A band around the piston of an electric cylinder keeps metal off metal and stops the rod from tilting.

- Barrel bore: 32 mm H8, aluminium, with two opposed slots 5.3 mm wide.
- Piston: 31 mm in diameter, with a groove 8.2 mm wide and a floor diameter of 28.9 mm. The groove begins 41 mm behind the piston's front face and has a closed flank on both sides.
- The band must go on over the 31 mm piston.
- Side load: 63 N when 2 kg hangs on the extended rod.
- Motion: 150 mm strokes at 250 mm/s, in grease, indoors.
- 400 a year.

PTFE slides on aluminium with little friction and bends far enough to be opened over the piston. The ring is turned from rod and slit once. Turning suits 400 a year, as it needs no mould.

At 31.9 mm outside it has 0.1 mm of play in the bore, so it bears early when the rod tilts but does not drag in normal running. The wall is 1.5 mm, which fills the groove down to its floor and stands 0.45 mm proud of the piston.

A width of 8 mm leaves 0.2 mm in the groove. The hanging load presses it against the top of the bore, where one of the slots takes 5.3 mm from the bearing width. That gives 63/((31.9 − 5.3) × 8) = 0.30 MPa, low enough for plain PTFE. The slit is 1.5 mm wide; warming by 40 K lengthens the band by roughly 0.5 mm, so the ends do not meet.

The model, in CadQuery:

```python
"""Guide band."""

import cadquery as cq

BORE = 32  # H8, fine-bored
BAND_D = BORE - 0.1
BAND_T = 1.5
BAND_W = 8
BAND_GAP = 1.5

band = (
    cq.Workplane("XY")
    .circle(BAND_D / 2)
    .circle(BAND_D / 2 - BAND_T)
    .extrude(BAND_W)
)
gap = (
    cq.Workplane("XY")
    .center(BAND_D / 2, 0)
    .rect(4 * BAND_T, BAND_GAP)
    .extrude(BAND_W)
)

result = band.cut(gap)
```
